The meat spit of a doner machine drops by its foot into a rotating seat. This part is that foot. Heights are from the seat's rim.

- Seat: a cavity 32 mm wide at the rim, narrowing by 15° a side, 21 mm deep.
- Two opposite 10 mm balls in the seat carry and turn the spit. Their centres are 16 mm off the axis and 8 mm below the rim.
- For hand carving the balls are withdrawn. The spit must then sink 0.5 mm onto an 8 mm ball, centred on the axis 22 mm down, and spin.
- A ring with a 34 mm bore reaches 5 mm above the rim.
- Above, a 60 mm hub of 304 starts 6 mm over the rim, with a reamed 25 mm bore 38 mm deep.
- Load: 1,500 N down and 30 N m, at peak 60 N m. The hub reaches 120 °C.
- The spit goes in and out daily; 200 a year.

Balls under 1,500 N would dent soft stainless, so the part is turned from 420 and its cone and cup are induction hardened.

Six flutes of 10.2 mm let the spit drop in at any of six angles. Each ends in a 120° cup that sits on its ball, so the meat's weight takes up the play, also as the surfaces wear. At higher torque the flute's flanks drive.

The cone follows the seat's 15° but is 0.5 mm smaller in diameter. It therefore hangs on the balls and does not wedge. A 118° cup in the tip stands 0.5 mm above the centre ball until the drive balls are withdrawn.

The 35 mm shank is ground to 25.06 mm after hardening and the hub is shrunk on. The hub's steel expands more than 420: at 100 K of heating that costs about 0.017 mm of the 0.06 mm grip, so the joint still drives.

CAD program (build123d, mm):

```python
"""Spit cone. Hardened and ground. The seat's rim is at z = 274; z points up."""

import math
from build123d import *

UP = (0, 0, 1)
ON, UNDER = (Align.CENTER, Align.CENTER, Align.MIN), (Align.CENTER, Align.CENTER, Align.MAX)
PRESS = 0.02


def sin(angle):
    return math.sin(math.radians(angle))


def cos(angle):
    return math.cos(math.radians(angle))


def tan(angle):
    return math.tan(math.radians(angle))


def at(x, y, z, way=UP, across=None):
    """A place whose z points along way: for a screw, out of the work toward its head."""
    return Location(Plane((x, y, z), x_dir=across, z_dir=way))


def ring_of(radius, angles, z=0):
    return [at(radius * cos(a), radius * sin(a), z) for a in angles]


SEAT_Z = (232, 274)
SEAT_CAP_T = 5
CONE_D, CONE_L, CONE_ANGLE, CONE_SHANK = 32, 21, 15, (25, 35)  # so steep that the cone lets go
CONE_SEAT_D = CONE_SHANK[0] + 3 * PRESS  # ground, for a reamed hub; so tight that it still drives when the burners have heated the hub
CONE_PLAY = 0.5
FLUTES = 6
CONE_DROP = 0.5  # the spit hangs on the two drive balls, and sinks so far onto the centre ball when they are let out
BALL_D = 10
BALL_R = 16
BALL_Z = 266
RACE_D = 10.2
SEAT_FLOOR = SEAT_Z[1] - CONE_L
CENTRE_D, CENTRE_Z, CUP_ANGLE = 8, SEAT_FLOOR - 1, 118  # the centre ball lies between two hardened cups, and bears on a ring in each
CUP_APEX = CENTRE_D / 2 / sin(CUP_ANGLE / 2)
SLINGER_Z = (245, 251)
SEAT_CAP_Z = (SLINGER_Z[1] + 6, SEAT_Z[1] + SEAT_CAP_T)
HUB_Z = SEAT_CAP_Z[1] + 1
FLUTE_CUP_D, FLUTE_CUP_ANGLE = 8, 120  # each flute ends in a cup that sits on its ball, so that the spit's weight takes up all play and wear
FLUTE_CUP_H = FLUTE_CUP_D / 2 / tan(FLUTE_CUP_ANGLE / 2)
FLUTE_PLACES = ring_of(BALL_R, range(0, 360, 360 // FLUTES), BALL_Z + BALL_D / 2 / sin(FLUTE_CUP_ANGLE / 2) - FLUTE_CUP_H)


def turned(*profile, mode=Mode.ADD):
    """A revolve about z, from (diameter, z) points."""
    with BuildSketch(Plane.XZ) as half:
        with BuildLine():
            Polyline([(d / 2, z) for d, z in profile], close=True)
        make_face()
    revolve(half.sketch, Axis.Z, mode=mode)


def holes(places, d, depth, start=0):
    """Holes down each place's z, from start to start + depth under it."""
    with Locations(*[place * Pos(0, 0, -start) for place in places]):
        Cylinder(d / 2, depth, align=UNDER, mode=Mode.SUBTRACT)


with BuildPart() as cone:
    top, tip, (d, length), apex = SEAT_Z[1], SEAT_FLOOR + 1.6, CONE_SHANK, CENTRE_Z + CUP_APEX + CONE_DROP
    neck, shank = CONE_D - CONE_PLAY, CONE_SEAT_D
    turned((0, apex), (2 * (apex - tip) * tan(CUP_ANGLE / 2), tip), (neck - 2 * (top - tip) * tan(CONE_ANGLE), tip), (neck, top), (neck, HUB_Z), (shank, HUB_Z),
           (shank, HUB_Z + length - 2), (d - 1, HUB_Z + length), (0, HUB_Z + length))
    holes(FLUTE_PLACES, RACE_D, CONE_L)  # the flutes that the balls drive
    with Locations(*FLUTE_PLACES):
        Cone(FLUTE_CUP_D / 2, 0, FLUTE_CUP_H, align=ON, mode=Mode.SUBTRACT)

result = cone.part
```
